To clamp a furnace's vacuum door, an M10 bolt swings in horizontally from the side, and a handwheel on it presses on a lug at the door's free edge. This is that lug. The door is of steel, 19 thick. With the door shut the bolt stands square to the door, its axis 15 out from the edge. The handwheel's hub has a bearing face of 19 mm and must find metal on both sides of the bolt. When gas pressure reaches the relief valve's setting, the handwheel pulls with up to 2.6 kN. Hands pass close by. There are two on each door, so 120 a year.

The lug is a short, stout cantilever, so a single laser-cut piece of 19.05 mm S355 plate is enough. It has the door's own thickness, lies flush on both faces and can be welded all round.

It reaches 30 from the door. The slot is 11 wide for the 10 mm bolt and open outward, the way the bolt arrives. Its round end is centred 15 from the door, where the bolt comes to stand. The hub then bears on about 4 of metal to either side.

The lug is 42 wide at the door, where bending is greatest: 2600 x 15 / (42 x 19.05² / 6) = 15 MPa. Toward the tip it narrows to 32. The outer corners and the slot's mouth are rounded by 3, which spares hands and leads the bolt in.

The model, in CadQuery:

```python
"""Keeper."""

import cadquery as cq

PLATE_19 = 19.05
KEEPER, KEEPER_TIP, KEEPER_SLOT = (30, 42), 32, 11
CLAMP_RISE = 15

keeper = (
    cq.Workplane("XY")
    .polyline([
        (0, -KEEPER[1] / 2),
        (KEEPER[0], -KEEPER_TIP / 2),
        (KEEPER[0], KEEPER_TIP / 2),
        (0, KEEPER[1] / 2),
    ])
    .close()
    .extrude(PLATE_19)
    .pushPoints([(CLAMP_RISE + KEEPER[0] / 2, 0)])
    .slot2D(KEEPER[0] + KEEPER_SLOT, KEEPER_SLOT)
    .cutThruAll()
    .edges("|Z")
    .edges(">X")
    .fillet(3)
)

result = keeper
```
